- 400 a year, each on the motor that swings a welding robot about its base.
- Datum: the shoulder of the motor shaft; distances toward the shaft's end.
- Shaft: 21.98 mm across, 29 mm long, with an M6 thread in its end; shoulder 28 mm across.
- Key: 6 mm wide, 2.5 mm proud, from 2 to 27 mm.
- Wheel: module 2, 96 teeth, 20°, centre 122 mm away, teeth from 13 to 29 mm.
- Motor and pinion are lowered together into a 62 mm bore, which ends at 39 mm.
- Peak 21 N m, reversing; up to 3,730 rpm in grease.

A 122 mm centre distance leaves 26 teeth for the pinion. It is 56 mm across the tips and passes the 62 mm bore with 3 mm all round.

The piece is 30 mm long, 1 mm more than the shaft. A washer under the end screw can therefore clamp it against the shoulder. Teeth fill the outer 18 mm and overlap the wheel by 1 mm at both ends. A 38 mm hub bridges the rest.

Peak tooth force is 21 / 0.026 = 810 N. At the shaft's surface the key sees 1.9 kN, or about 31 MPa over 25 × 2.5 mm. The blank is turned, broached and hobbed in 16MnCr5, then case-hardened. Its 22 mm bore is ground last.

The part in FreeCAD (millimetres):

```python
"""J1 pinion. z = 0 is its toothed end, 30 mm from the motor shaft's shoulder; z runs back toward that shoulder, which the hub meets at z = 30."""

import math

import FreeCAD as App
import Part
from FreeCAD import Vector

J1_MODULE = 2
J1_PINION_TEETH = 26
BACKLASH = 0.06  # of the module, off each tooth
J1_PINION_HIGH = 18
J1_SHAFT = 22
HUB_R = 19
HUB_END = 30


def polar(r, angle):
    return r * math.cos(math.radians(angle)), r * math.sin(math.radians(angle))


def half_tooth(module, teeth, r, backlash=BACKLASH):
    """Half the angle, in degrees, that a 20 degree involute tooth fills at that radius."""
    pitch, involute = module * teeth / 2, lambda a: math.tan(a) - a
    base = pitch * math.cos(math.radians(20))
    return math.degrees((math.pi / 2 - backlash) * module / (2 * pitch) + involute(math.radians(20)) - involute(math.acos(min(base / r, 1))))


def toothed(module, teeth, high):
    """The prism of a spur gear, with a tooth on +x."""
    tip = module * (teeth / 2 + 1)
    root = module * (teeth / 2 - 1.25)
    foot = module * teeth / 2 * math.cos(math.radians(20))
    flank = [(r, half_tooth(module, teeth, r)) for r in (foot, (foot + tip) / 2, tip)]
    pitch_angle = 360 / teeth
    foot_angle = flank[0][1]
    edges = []
    for k in range(teeth):
        def at(r, angle):
            return Vector(*polar(r, k * pitch_angle + angle), 0)

        rising = [at(r, -a) for r, a in flank]
        falling = [at(r, a) for r, a in reversed(flank)]
        edges += [
            Part.Arc(*rising).toShape(),
            Part.Arc(rising[-1], at(tip, 0), falling[0]).toShape(),
            Part.Arc(*falling).toShape(),
        ]
        gap = [falling[-1], at(root, foot_angle), at(root, pitch_angle - foot_angle), at(foot, pitch_angle - foot_angle)]
        edges += [Part.LineSegment(a, b).toShape() for a, b in zip(gap, gap[1:])]
    return Part.Face(Part.Wire(edges)).extrude(Vector(0, 0, high))


def keyway(shaft, low, high):
    """DIN 6885: the keyway of a 22 mm shaft."""
    wide, proud = 6, 2.5
    out = shaft / 2 + proud + 0.3
    return Part.makeBox(out, wide, high - low, Vector(0, -wide / 2, low))


hub = Part.makeCylinder(HUB_R, HUB_END - J1_PINION_HIGH, Vector(0, 0, J1_PINION_HIGH))
hub = hub.makeChamfer(1, [e for e in hub.Edges if e.BoundBox.ZMin > HUB_END - 0.01])

wheel = toothed(J1_MODULE, J1_PINION_TEETH, J1_PINION_HIGH).fuse(hub)
wheel = wheel.cut(Part.makeCylinder(J1_SHAFT / 2, HUB_END + 2, Vector(0, 0, -1)))

# both ends of the bore
bore_rims = [e for e in wheel.Edges if isinstance(e.Curve, Part.Circle) and abs(e.Curve.Radius - J1_SHAFT / 2) < 1e-6]
wheel = wheel.makeChamfer(0.5, bore_rims)

wheel = wheel.cut(keyway(J1_SHAFT, -1, 40))

result = wheel
Part.show(result)
```
